A caulking gun's trigger needs a permanent pivot. The trigger has two steel cheeks, 2 mm thick and 18 mm apart over their outsides, with a 6.1 mm hole in one and a 4.1 mm hole in the other; between them lies an aluminium hub 13.2 mm wide with a 6.2 mm hole, in which the pivot turns through 41.7 degrees at every squeeze under up to 1,620 N. Setting it must not pinch the cheeks on the hub, and 100,000 a year are fitted by hand at a small press.

Pinching is the risk, so the pivot has a shoulder. Its 6 mm shank is 16 mm long under the head and ends on the inside of the far cheek. Only the 4 mm tail passes through, and upsetting it to a 7 mm head clamps that cheek against the shoulder. The cheeks stay 14 mm apart, and the hub keeps 0.4 mm on each side.

Cold heading suits a stepped round part at this volume. Soft C10C steel lets the tail spread, and a pin that turns in aluminium needs no hardening. The tail is the smallest section: half the load, 810 N, on 12.6 mm² is 64 MPa in shear. The shank works harder, in bending: with the load spread along the hub and the middles of the cheeks 16 mm apart, the moment is 810 × (8 − 3.3) = 3,810 N mm, which on a 6 mm round is 180 MPa. Soft C10C yields at 200 MPa or a little more, so the shank holds, with little to spare. The near head is a low dome, 10 mm across and 2.5 mm high, so nothing sharp stands out beside the fingers. The surface is blackened.

The model, in OpenSCAD:

```openscad
// Trigger rivet. A shouldered rivet as set (tail = 0), or before it is set,
// with a plain tail that stands out by `tail` beyond the far cheek.

$fn = 96;

TRIGGER_T = 2;
TRIGGER_W = 18;
RIVET_HEAD_D = 10;
RIVET_HEAD_H = 2.5;
RIVET_D = 6;
RIVET_TAIL_D = 4;
RIVET_LEAD = 0.5;
RIVET_SET_D = 7;
RIVET_SET_H = 1.8;
tail = 0;

head = RIVET_HEAD_D / 2;
neck = RIVET_TAIL_D / 2;
shoulder = TRIGGER_T - TRIGGER_W;
end = -TRIGGER_W;

// Points between a and b on the arc that rises by sag to the left of the chord.
function sagitta_arc(a, b, sag, steps = 24) =
    let (
        chord = norm(b - a),
        along = (b - a) / chord,
        left = [-along.y, along.x],
        r = (chord * chord / 4 + sag * sag) / (2 * sag),
        half = asin(chord / 2 / r)
    )
    [for (i = [1 : steps - 1])
        let (t = half * (2 * i / steps - 1))
        (a + b) / 2 + r * sin(t) * along + (r * cos(t) - r + sag) * left];

tail_profile = tail > 0
    ? [
        [neck, end - tail + RIVET_LEAD],
        [neck - RIVET_LEAD, end - tail],
        [0, end - tail]
    ]
    : concat(
        [[neck, end], [RIVET_SET_D / 2, end]],
        sagitta_arc([RIVET_SET_D / 2, end], [0, end - RIVET_SET_H], 0.45),
        [[0, end - RIVET_SET_H]]
    );

profile = concat(
    [[0, RIVET_HEAD_H]],
    sagitta_arc([0, RIVET_HEAD_H], [head, 0.4], 0.5),
    [
        [head, 0.4],
        [head, 0],
        [RIVET_D / 2, 0],
        [RIVET_D / 2, shoulder],
        [neck, shoulder]
    ],
    tail_profile
);

rotate_extrude()
    polygon(profile);
```
